A gripper's controller sits in a recess in the face that bolts to the robot, and the recess needs a removable lid. The opening is 42 x 31 mm with 6 mm corner radii. Two posts with M3 threads stand in it at (-3, ±11) from its centre, and their ends lie 2.9 mm below the mounting face. Nothing may stand above that face, because an adapter plate seats flat on it. The lid carries no load once mounted, but a technician takes it off to reach the board. Gaps must stay well below 2.5 mm for IP30. The look should match the anodised aluminium body. 1,000 a year.

With 2.9 mm between the posts and the mounting face, I make the lid 2.5 mm thick; it then lies 0.4 mm below the face and never touches the adapter.

That thickness also suits the screws. Their heads must be flush, so the holes are countersunk at 90 degrees to 6.72 mm. The cone goes 1.66 mm deep and leaves 0.84 mm of straight hole under it, where 2 mm sheet would leave about 0.3 mm.

The outline is the opening less 0.25 mm all round, 41.5 x 30.5 mm with 5.75 mm corners. The lid drops in easily and the gap is a tenth of what IP30 allows.

It is laser cut from 5052 sheet, a flat part that needs no milling. The two holes are drilled and countersunk in a jig, then the lid is tumbled and anodised like the body.

The part in build123d (millimetres):

```python
"""Electronics lid."""

from build123d import *

CLEAR = {2: 2.4, 2.5: 2.9, 3: 3.4, 5: 5.5}
ROOM_W = 42
ROOM_H = 31
ROOM_R = 6
LID_T = 2.5
LID_PLAY = 0.25
SUNK_HEAD_D = 6.72
BOARD_SCREW, BOARD_HOLES = 3, [(-3, -11), (-3, 11)]


def level(points, z):
    return [(x, y, z) for x, y in points]


with BuildPart() as lid:
    with BuildSketch():
        RectangleRounded(ROOM_W - 2 * LID_PLAY, ROOM_H - 2 * LID_PLAY, ROOM_R - LID_PLAY)
    extrude(amount=LID_T)
    with Locations(*level(BOARD_HOLES, LID_T)):
        CounterSinkHole(CLEAR[BOARD_SCREW] / 2, SUNK_HEAD_D / 2, counter_sink_angle=90)

result = lid.part
```
